- Holds a 35 mm conduit at two points on a robot's wrist, so that one length follows the forearm and another follows the gripper.
- Datum: the wrist joint's axis, in the plane of its reducer cover's flat rim, where the screws go in; z points outwards.
- Inside that rim the cover's middle, 116 mm across, rises to z 13 mm.
- Fixing: three M6 screws on a 127 mm circle, at 16°, 46° and 76° from x, with 15 mm sleeves on the cover.
- First conduit holder: foot centred at x 167, y −67, z 20 mm, facing along z.
- Second holder: foot centred at x 60, y −67, z 88 mm, facing 65° away from z towards x.
- Each foot is 20 × 82 mm, long side along y, with two M6 screws 68 mm apart.
- Assume a 100 N tug at either holder, in any direction, all day.
- Near open food; wiped down.
- 300 a year.

Two holders face 65° apart, so one plate with one bend can carry both. I cut it by laser from 5 mm stainless 304, fold up a flap, then drill and tap. It stays unpainted, so nothing can flake off above the trays.

The flat part runs from the three screws out to the first holder. The flap is 86 mm wide and 81 mm long beyond its bend, whose inner radius is 8 mm, and it carries the second holder. A relief notch beside the bend keeps the fold from tearing into the arm of the bracket.

A 100 N tug at the first holder acts 136 mm from the nearest screw. There the plate is about 44 mm wide beside the hole, so bending is 13,600 / 185 = 74 MPa.

Five millimetres also gives the holders' M6 screws five turns of thread, which saves loose nuts behind the bracket.

The part in OpenSCAD (millimetres):

```openscad
// Wrist bracket. Here z = 0 is the plate's back, on the sleeves: 15 mm out from the brief's datum.

$fn = 96;
eps = 0.01;

CLEAR = 6.6;  // M6, ISO 273
BRACKET_THICK = 5;
CASE_HOLES_D = 127;
HOLDER_SCREWS = [[0, -34], [0, 34]];
HOLDER_SCREW_R = 3;
WRIST_BRACKET_TURN = -61;
WRIST_HOLDER_AT = [167, -67];
FLAP_ROOT = 97;
FLAP_ANGLE = 65;
FLAP_RADIUS = 8;
FLAP_LONG = 81;
FLAP_CORNER = 10;
FLAP_HOLDER_AT = 70;
FLAP_SPAN = [WRIST_HOLDER_AT.y - 43, WRIST_HOLDER_AT.y + 43];
// x, y and, for a round corner, its radius
WRIST_BRACKET = [
    [FLAP_ROOT, FLAP_SPAN[1]],
    [FLAP_ROOT, FLAP_SPAN[0]],
    [WRIST_HOLDER_AT.x + 11, FLAP_SPAN[0], FLAP_CORNER],
    [WRIST_HOLDER_AT.x + 11, -16, 15],
    [125, 24, 30],
    [12, 77, 8],
    [1, 57, 8],
    [73, FLAP_SPAN[1] + 7, 6],
    [FLAP_ROOT + 8, FLAP_SPAN[1] + 7, 3],
    [FLAP_ROOT + 8, FLAP_SPAN[1], 3]
];
WRIST_BRACKET_SCREWS = [315, 345, 15];  // angles on the case's hole circle

t = BRACKET_THICK;

function unit(v) = v / norm(v);
function flat(c) = [c.x, c.y];

// The points of one corner: an arc if it has a radius.
function corner(before, here, after, r) =
    let (
        back = unit(before - here),
        on = unit(after - here),
        half = acos(back * on) / 2,
        centre = here + unit(back + on) * r / sin(half),
        start = here + back * r / tan(half) - centre,
        first = atan2(start.y, start.x),
        sweep = -sign(cross(back, on)) * (180 - 2 * half),
        n = ceil($fn * abs(sweep) / 360)
    )
    r == 0 ? [here]
           : [for (i = [0 : n]) centre + r * [cos(first + sweep * i / n), sin(first + sweep * i / n)]];

// The outline through corners; a third number in a corner is its radius.
module outline(corners) {
    n = len(corners);
    polygon([
        for (k = [0 : n - 1])
            let (c = corners[k])
            each corner(flat(corners[(k + n - 1) % n]), flat(c), flat(corners[(k + 1) % n]),
                        len(c) > 2 ? c[2] : 0)
    ]);
}

module holder_holes(at) {
    for (p = HOLDER_SCREWS)
        translate(at + p) circle(HOLDER_SCREW_R);
}

module plate() {
    linear_extrude(t)
        difference() {
            outline(WRIST_BRACKET);
            for (a = WRIST_BRACKET_SCREWS)
                rotate(a - WRIST_BRACKET_TURN)
                    translate([CASE_HOLES_D / 2, 0]) circle(d = CLEAR);
            holder_holes(WRIST_HOLDER_AT);
        }
}

// On the inner face of the wrist bracket's flap, where its bend ends.
module flap_place() {
    translate([FLAP_ROOT, 0, t + FLAP_RADIUS])
        rotate([0, FLAP_ANGLE, 0])
            translate([0, 0, -FLAP_RADIUS])
                children();
}

// Side view of the bend and the flap, with a short root inside the plate.
module flap_profile() {
    n = ceil($fn * FLAP_ANGLE / 360);
    axis = [FLAP_ROOT, t + FLAP_RADIUS];
    tip = (FLAP_LONG + 1) * [-cos(FLAP_ANGLE), sin(FLAP_ANGLE)];
    down = [for (i = [0 : n]) let (a = FLAP_ANGLE * i / n) [-sin(a), -cos(a)]];
    polygon(concat(
        [[FLAP_ROOT + eps, 0]],
        [for (i = [0 : n]) axis + (t + FLAP_RADIUS) * down[i]],
        [axis + (t + FLAP_RADIUS) * down[n] + tip, axis + FLAP_RADIUS * down[n] + tip],
        [for (i = [n : -1 : 0]) axis + FLAP_RADIUS * down[i]],
        [[FLAP_ROOT + eps, t]]
    ));
}

module flap() {
    reach = 2 * (t + FLAP_RADIUS);  // takes in the whole bend
    intersection() {
        translate([0, FLAP_SPAN[1] + 1, 0])
            rotate([90, 0, 0])
                linear_extrude(FLAP_SPAN[1] - FLAP_SPAN[0] + 2)
                    flap_profile();
        flap_place()
            translate([0, 0, -t - 1])
                linear_extrude(reach)
                    difference() {
                        outline([
                            [reach, FLAP_SPAN[0]],
                            [reach, FLAP_SPAN[1]],
                            [-FLAP_LONG, FLAP_SPAN[1], FLAP_CORNER],
                            [-FLAP_LONG, FLAP_SPAN[0], FLAP_CORNER]
                        ]);
                        holder_holes([-FLAP_HOLDER_AT, WRIST_HOLDER_AT.y]);
                    }
    }
}

union() {
    plate();
    flap();
}
```
